This part carries a robot's left drive wheel, with its gears and motor, and swings with them. Origin: the wheel axle; x rearward, y up, u outward from the part's back.

- Wheel: 68 mm across, u -1 to -19. A 14 mm bore round the axle is free to u -8.
- Axle: 4 mm, in two bushes 8 mm across and 4 long.
- Gears: on 2 mm pins at x -34.6 and -19.6, up to u 13.8. A cover closes them at u 14.
- Motor: inboard at x -49.6, two M3 threads 17 mm apart, 6.4 mm centring boss.
- Pivot: 3 mm pin at (-69, -10), 22 degrees of swing. With the wheel fully up, the case's top wall rests against a stop at y 18.5 (x -2 to 10, from u 4 outward), for the spring alone holds only 6.6 N at the tyre.
- Spring: hooks on at (-72.7, 24.8), u 5.5, and pulls rearward with 13 N. At the same x and y, a stop (u -1.4 to -4.2) and a switch (u -10) must be met.

The tyre carries up to 20 N, in dust and damp. We need 50,000 a year.

Every gear centre, the axle and the pivot belong in one piece, so that the teeth mesh however the arm swings. Injection-moulded ABS gives that in one shot, with a 2 mm back and 1.7 mm walls. Only the pivot bore is drilled to size.

The wheel's middle lies at u -10, outside any bush in the case itself. So a boss reaches 7 mm into the wheel's bore and holds the inner bush there. With bush centres at u 3 and -6, the inner one carries 20 × 13 / 9 = 29 N.

The pivot bore is 29 mm long, which keeps the wheel upright. Ribs join pivot, motor seat and spring peg. The peg is 4.4 mm thick. The hook pulls 3.5 mm from the back plate, which gives about 5.5 MPa, low enough for a lasting load. A nose on the peg keeps the hook on. The peg's other end runs inboard to meet the stop and the switch.

The model, in FreeCAD:

```python
"""Left gear case."""

import math
import FreeCAD as App
import Part
from FreeCAD import Vector

WALL = 2
DRAFT = 0.6
SIDES = (1, -1)  # above and below the motor's shaft
SMALL_PILOT = 1.75
BUSH_D = 8
PRESS = 0.08
PIN_PRESS = 0.03
FLANGE_Z = 22
FLANGE_TOP = FLANGE_Z + WALL
WHEEL_R = 34
CASE_DEPTH = 14
PIVOT_Y = -69
PIVOT_Z = FLANGE_TOP
PIVOT_BOSS = (-20.75, 8.25)
PINION = 12
FINE, FINE_TEETH, COARSE, COARSE_TEETH = 0.5, 48, 0.7, 44
SECOND_AT = -COARSE * (PINION + COARSE_TEETH) / 2
FIRST_AT = SECOND_AT - FINE * (PINION + FINE_TEETH) / 2
MOTOR_AT = FIRST_AT - FINE * (PINION + FINE_TEETH) / 2
SECOND_U = 5.7
MOTOR_BOSS, MOTOR_THREAD, MOTOR_HOLE_Y = 6.4, 3, 8.5
GEAR_PIN_U = 0.9
FIRST_SEAT_U = 3.9
CASE_SCREWS = [(15.4, -15.4), (15.4, 15.4), (-27, 15.4), (-27, -15.4)]
EAR_ARM, EAR_LEAN, BAR_R, PEG_L, NOSE_T = 35, -6, 2.2, 7.8, 1.5
NOSE_TURN = 20


def narrowing(z0, z1, draft=DRAFT):
    return abs(z1 - z0) * math.tan(math.radians(draft))


def hull(circles, z, grow=0):
    """The outline of a band stretched round circles (x, y, r), given anticlockwise."""
    pairs = zip(circles, circles[1:] + circles[:1])
    normals = [math.atan2(b[1] - a[1], b[0] - a[0]) - math.acos((a[2] - b[2]) / math.dist(a[:2], b[:2])) for a, b in pairs]

    def on(c, t):
        return Vector(c[0] + (c[2] + grow) * math.cos(t), c[1] + (c[2] + grow) * math.sin(t), z)

    edges = []
    for k, circle in enumerate(circles):
        x, y, r = circle
        start = normals[k - 1]
        end = start + (normals[k] - start) % math.tau
        edges.append(Part.makeCircle(r + grow, Vector(x, y, z), Vector(0, 0, 1), math.degrees(start), math.degrees(end)))
        edges.append(Part.makeLine(on(circle, end), on(circles[(k + 1) % len(circles)], end)))
    return Part.Wire(edges)


def drafted(circles, z0, z1):
    """The band round the circles as it is at z0, narrowing toward z1."""
    return Part.makeLoft([hull(circles, z0), hull(circles, z1, -narrowing(z0, z1))], True, True)


def pins(spots, r, z0, z1, draft=DRAFT, seam=0):
    """Round features of radius r at z0, narrowing toward z1, with the seam at an angle from +x."""
    (low, r_low), (high, r_high) = sorted([(z0, r), (z1, r - narrowing(z0, z1, draft))])
    made = []
    for x, y in spots:
        base = Vector(x, y, low)
        if draft:
            pin = Part.makeCone(r_low, r_high, high - low, base)
        else:
            pin = Part.makeCylinder(r, high - low, base)
        pin.rotate(base, Vector(0, 0, 1), seam)
        made.append(pin)
    return made


def bore(spots, d, z0, z1, draft=0):
    return pins(spots, d / 2, z0, z1, draft)


CENTRE = [(0, 0)]
EAR_Y, EAR_Z = PIVOT_Y + EAR_ARM * math.sin(math.radians(EAR_LEAN)), PIVOT_Z + EAR_ARM * math.cos(math.radians(EAR_LEAN))


def motor_holes(at):
    return (bore([(at, 0)], MOTOR_BOSS + 0.1, WALL, -1)
            + bore([(at, s * MOTOR_HOLE_Y) for s in SIDES], MOTOR_THREAD + 0.3, WALL, -1))


def case_plan(grow=0):
    circles = [(x, y, 3.2) for x, y in CASE_SCREWS[:3]]
    circles += [(MOTOR_AT, 6.5, 7.2), (MOTOR_AT, -6.5, 7.2), (*CASE_SCREWS[3], 3.2)]
    return [(x, y, r + grow) for x, y, r in circles]


def at_nose(r0, r1, wide, z0, z1):
    """A strip that stands out from the spring's peg, upward and a little ahead."""
    half, inset = wide / 2, narrowing(z0, z1)
    # the wedge narrows along its own y, which is then stood up along z
    strip = Part.makeWedge(-half, z0, -r1, -r1 + inset, -half + inset,
                           half, z1, -r0, -r0 - inset, half - inset)
    turn = App.Rotation(Vector(0, 0, 1), NOSE_TURN) * App.Rotation(Vector(1, 0, 0), 90)
    strip.Placement = App.Placement(Vector(EAR_Y, EAR_Z - WHEEL_R, 0), turn)
    return strip


def under_nose():
    return at_nose(BAR_R - 0.45, BAR_R + 2.3, 2.9, -16, PEG_L - NOSE_T)


def make_left_gear_case():
    pivot, ear = (PIVOT_Y, PIVOT_Z - WHEEL_R), (EAR_Y, EAR_Z - WHEEL_R)
    knee = (EAR_Y + 0.7, EAR_Z - WHEEL_R - 7)  # where the ribs end, under the spring's hook

    case = drafted(case_plan(), 0, CASE_DEPTH)
    plate = Part.Face(hull([(*pivot, 4.3), (MOTOR_AT, 0, 12.5), (*ear, 2.9)], 0))
    case = case.fuse(plate.extrude(Vector(0, 0, WALL))).removeSplitter()
    ribs = ((pivot, knee), (pivot, (MOTOR_AT - 5, -10)), (knee, (MOTOR_AT - 5, 10)))
    case = case.fuse([drafted([(*a, 1.2), (*b, 1.2)], WALL, 7.8) for a, b in ribs]).removeSplitter()
    case = case.cut(drafted(case_plan(-1.7), CASE_DEPTH, WALL))

    # the seams of the screw bosses lie in the wall, those of the peg under its nose
    bosses = []
    for x, y in CASE_SCREWS:
        bosses += pins([(x, y)], 2.6, WALL, CASE_DEPTH, seam=math.copysign(90, y))
    bosses += pins([(SECOND_AT, 0)], 2.2, WALL, SECOND_U - 0.2)
    bosses += pins([(FIRST_AT, 0)], 2.2, WALL, FIRST_SEAT_U)
    bosses += pins(CENTRE, BUSH_D / 2 + WALL, WALL, 5)
    bosses += pins(CENTRE, BUSH_D / 2 + WALL, 0, -8)
    for end in PIVOT_BOSS:
        bosses += pins([pivot], 4, 0, end)
    bosses.append(drafted([(*pivot, 1), (*ear, 1)], 0, -6))
    bosses += pins([ear], BAR_R, 0, PEG_L, seam=90 + NOSE_TURN)  # takes the spring's hook, and a nose keeps it on
    bosses.append(at_nose(0, BAR_R + 1.8, 2.4, 0, PEG_L))
    bosses += pins([ear], BAR_R + 0.1, 0, -15, seam=90 + NOSE_TURN)  # trips the drop switch and meets the stop
    for boss in bosses:
        case = case.fuse(boss).removeSplitter()

    holes = [under_nose()]
    holes += bore(CENTRE, BUSH_D - PRESS / 4, 5, 1, DRAFT)
    holes += bore(CENTRE, BUSH_D - PRESS / 4, -8, -4, DRAFT)
    holes += bore(CENTRE, 6, -4, 1, DRAFT)
    holes += bore([pivot], 3.1, *PIVOT_BOSS)
    holes += bore([(FIRST_AT, 0), (SECOND_AT, 0)], 2 - PIN_PRESS, GEAR_PIN_U, SECOND_U)
    holes += bore(CASE_SCREWS, SMALL_PILOT + 0.05, CASE_DEPTH, CASE_DEPTH - 10, DRAFT)
    holes += motor_holes(MOTOR_AT)
    for hole in holes:
        case = case.cut(hole)
    return case.removeSplitter()


result = make_left_gear_case()
Part.show(result)
```
